A robot's waist motor stands in a cast hood with a sloping top. The opening there lets the motor in and out and needs a lid.

- The seat is a machined plane that slopes 20° down to the rear. Datum: a point on its centre line, with x running down the slope.
- Opening: x = -34 to 166 mm, 124 mm wide, corner radius 12 mm.
- Seat: 80 mm to either side; its rounded rear edge lies at x = 200 on the centre line and 181 at the sides. The casting rises ahead of x = -53.
- M4 threads at x = -43 and 186 on the centre line, and at x = -43, 62 and 166, each 71 mm either side.
- A rubber gasket lies between, 0.8 mm thick when squeezed.
- Coolant jets, IP65; nothing should catch rags or chips.
- 300 a year.

I cast the lid in A356. The mould gives the bevelled edge and the hollow underside, so only the rim is faced and eight holes are drilled. A plate would need both milled.

The lid is 9 mm thick at its rim. The screw heads bear 5 mm above the rim's underside in counterbores 4 mm deep, which hides them flush and gives each M4 screw 5.8 mm to clamp. Over the opening a 4 mm hollow leaves 5 mm of metal and saves about a quarter of a kilogram.

The outline stays 0.5 mm inside the hood's sides and rear edge, so a slightly shifted casting doesn't overhang, and 1 mm clear of the rise in front. Above the parting line, 4 mm up, the edge leans in by 25°, so rags find no square corner to catch on. Below it 2° of draft is enough.

CAD program (build123d, mm):

```python
"""Hood cover. Its faced underside lies on z = 0, which is 0.8 mm above the seat, on the squeezed gasket; x and y are the seat's."""

import math
from functools import cache
from typing import NamedTuple
from build123d import *

STOCK = 3
SQUEEZED = 0.8
HOOD_W = 160
HOOD_REAR_R = 188
HOOD_SLOPE = 20
HOOD_COVER_T, HOOD_COVER_PARTING, HOOD_COVER_FRONT = 9, 4, -52
HOOD_PORT, HOOD_SCREW_OUT = (-34, 166, 124), 71  # opening under the cover: front, rear, width
METRIC = {3: (0.5, 2.5, 3.4, 6.5), 4: (0.7, 3.3, 4.5, 8), 5: (0.8, 4.2, 5.5, 10), 6: (1, 5, 6.6, 11), 8: (1.25, 6.8, 9, 15), 10: (1.5, 8.5, 11, 18)}
DRILL_POINT = 140


def cos(angle):
    return math.cos(math.radians(angle))


def tan(angle):
    return math.tan(math.radians(angle))


def outline(points, plane=Plane.XZ, radius=0):
    """A polygon as a sketch; for a round piece the points are (r, z)."""
    with BuildSketch(plane) as sketch:
        with BuildLine():
            Polyline(*points, close=True)
        make_face()
        if radius:
            fillet(sketch.vertices(), radius)
    return sketch.sketch


class Bolts(NamedTuple):
    """A set of screws. Each place lies where the thread begins, with z toward the head, which bears at grip."""

    size: int
    length: float
    grip: float
    places: list
    norm: str = "ISO4762"

    def moved(self, place):
        return self._replace(places=[place * p for p in self.places])

    def seen_from(self, place):
        return self.moved(place.inverse())

    @property
    def heads(self):
        return [p * Pos(0, 0, self.grip) for p in self.places]

    @property
    def tap_depth(self):
        return math.ceil(self.length - self.grip + 1.5 * METRIC[self.size][0] + 0.2)

    @property
    def drill_depth(self):
        return self.tap_depth + math.ceil(2.5 * METRIC[self.size][0])


@cache
def turned(*points):
    with BuildPart() as solid:
        revolve(outline(points), Axis.Z)
    return solid.part


def cut(places, *points):
    """A round recess of that (r, z) section at each place."""
    with Locations(*places):
        add(turned(*points), mode=Mode.SUBTRACT)


def drill(places, d, depth, above=0, point=False):
    cut(places, (0, above), (d / 2, above), (d / 2, -depth), (0, -depth - point * d / 2 / tan(DRILL_POINT / 2)))


def clearance(bolts, sink=0):
    """Through holes for the screws; sink: how far the counterbores reach above the heads' seats."""
    drill(bolts.heads, METRIC[bolts.size][2], bolts.grip + 0.01)
    if sink:
        drill(bolts.heads, METRIC[bolts.size][3], 0, sink)


ON_GASKET = Pos(0, 0, SQUEEZED)
HOOD_END = HOOD_REAR_R / cos(HOOD_SLOPE)
HOOD_BOLTS = Bolts(4, 12, SQUEEZED + 5, [Pos(HOOD_COVER_FRONT + 9, 0), Pos(HOOD_END - 14, 0), *[Pos(x, side * HOOD_SCREW_OUT) for x in (HOOD_COVER_FRONT + 9, 62, HOOD_PORT[1]) for side in (-1, 1)]])


def hood_port(plane):
    front, rear, wide = HOOD_PORT
    with BuildSketch(plane) as sketch:
        with Locations(((front + rear) / 2, 0)):
            RectangleRounded(rear - front, wide, 12)
    return sketch.sketch


def hood_outline(plane):
    half, side = HOOD_W / 2 - 0.5, math.sqrt(HOOD_REAR_R**2 - HOOD_W**2 / 4) / cos(HOOD_SLOPE) - 0.5
    with BuildSketch(plane) as sketch:
        with BuildLine():
            Polyline((side, half), (HOOD_COVER_FRONT, half), (HOOD_COVER_FRONT, -half), (side, -half))
            ThreePointArc((side, -half), (HOOD_END - 0.5, 0), (side, half))
        make_face()
        fillet(sketch.vertices(), 8)
    return sketch.sketch


def hood_cover_blank():
    with BuildPart() as blank:
        waist = hood_outline(Plane.XY.offset(HOOD_COVER_PARTING))
        extrude(waist, -HOOD_COVER_PARTING - STOCK, taper=2)
        extrude(waist, HOOD_COVER_T - HOOD_COVER_PARTING, taper=25)
    return blank.part


def hood_cover_room():
    with BuildPart() as room:
        extrude(hood_port(Plane.XY.offset(-STOCK)), STOCK + HOOD_COVER_PARTING, taper=20)
        fillet(faces().sort_by(Axis.Z)[-1].edges(), 3)
    return room.part


blank = hood_cover_blank()
room = hood_cover_room()
bolts = HOOD_BOLTS
sink = HOOD_COVER_T

with BuildPart() as cover:
    add(blank)
    add(room, mode=Mode.SUBTRACT)
    split(bisect_by=Plane.XY)
    clearance(bolts.seen_from(ON_GASKET), sink)

result = cover.part
```
